Between a humanoid robot's pelvis and trunk, a white cover should hide the waist's mechanism as it leans from 10° back to 30° forward. It moves with the waist and bears no load. Five a year.

Centre of the lean axis is the datum, z up:
- It stands on a bridge at z = 49, with holes for 2.9 mm tapping screws from below at y = ±31.
- Inside: two plates whose farthest corners lie 70.9 from the datum, and a post 46 across. Cables up to 5 mm thick run down beside the post.
- Pelvis cover: hollowed to a 76 mm radius about the datum. The hollow breaks through its flat top, at z = 57, in a hole 100.5 across, and a slot 76 wide lengthens that hole to 71 ahead.
- Springs lie at each side, from y = ±52 outward. They hang on posts, 16 across, that stand out from the plates at z = 30.
- The trunk starts at z = 90 with a 66 mm round opening, and turns by 40° each way.

Because the waist swings about a fixed axis, a ball round that axis keeps the same gap to the pelvis at every angle. Its outer radius is 75, 1 mm inside the pelvis cover's hollow. With a 2.5 mm wall the inside is 72.5, and clears the plates' corners by 1.6.

On top stands a neck 62 mm across. Its 57 mm bore leaves 5.5 round the post for the cables, and its end at z = 93 reaches 3 mm into the trunk's opening. Leaning fully forward, it still has about 2 mm to the pelvis opening's front edge.

The sides are cut off at y = ±51, since the springs begin at 52. The lower rim is tilted by 7° and hangs lower behind, where a forward lean lifts it.

The dome alone doesn't hide the mechanism from the front: the pelvis opening runs 22 ahead of the ball there, and at 10° back the skirt's front rim rises to z = 50 and ends 15 short of the opening's edge. So the pelvis cover's designer is asked for a flap of 1 mm soft white rubber, glued under that edge and reaching 24 in, to rest on the ball; the neck folds it down as it leans forward. Folded whole, its free edge would have to stretch by more than a third to follow the opening's curve, so it is slit every 10 mm, to 4 short of the glue. At 10° back the skirt's rim is still below the flap, so the dome needs no longer skirt.

The flap won't keep a finger out, and a forward lean shuts that gap to 2 mm. The opening's upright edge pushes back level, 57 above the axis, so at its peak of 64 N m the waist's drive would press with 1100 N there. The controller must stop the lean and back off once the drive pushes 7 N m harder than the trunk's weight, the springs and its own friction ask, which is 120 N on the finger. The trunk's swing adds to that, so it must lean forward no faster than 10° a second. A force gauge in the gap must show less than 140 N before the robot works near people.

Five a year pay for no mould, so it is printed in PA12 and painted. Two bosses inside take the screws.

The part in OpenSCAD (millimetres):

```openscad
// Waist dome. The white neck between pelvis and trunk; its skirt shuts the pelvis behind and at the sides as the waist leans; the front stays open until the pelvis cover has its rubber flap.

$fn = 180;
eps = 0.5;

TAPPING_PILOT = 2.3;
WALL = 2.5;
DOME_R = 75;
DOME_NECK_D = 62;
DOME_TOP = 93;
DOME_HALF = 51;
DOME_SCREW_Y = 31;
BRIDGE_Z = 39;
BRIDGE_T = 10;

seat = BRIDGE_Z + BRIDGE_T;

module half_section() {
    intersection() {
        difference() {
            offset(r = -8) offset(delta = 8) {
                circle(DOME_R);
                translate([-DOME_NECK_D / 2, 0]) square([DOME_NECK_D, DOME_TOP]);
            }
            circle(DOME_R - WALL);
            translate([-DOME_NECK_D / 2 + WALL, 0])
                square([DOME_NECK_D - 2 * WALL, DOME_TOP + eps]);
        }
        square([DOME_R, DOME_TOP]);
    }
}

module shell() {
    intersection() {
        rotate_extrude() half_section();
        rotate([0, -7, 0])
            translate([-1.5 * DOME_R, -DOME_HALF, 32])
                cube([3 * DOME_R, 2 * DOME_HALF, DOME_TOP]);
    }
}

difference() {
    union() {
        shell();
        for (s = [-1, 1])
            translate([0, s * DOME_SCREW_Y, seat]) cylinder(r = 3.5, h = 17);
    }
    for (s = [-1, 1])
        translate([0, s * DOME_SCREW_Y, seat - eps])
            cylinder(d = TAPPING_PILOT, h = 10 + eps);
}
```
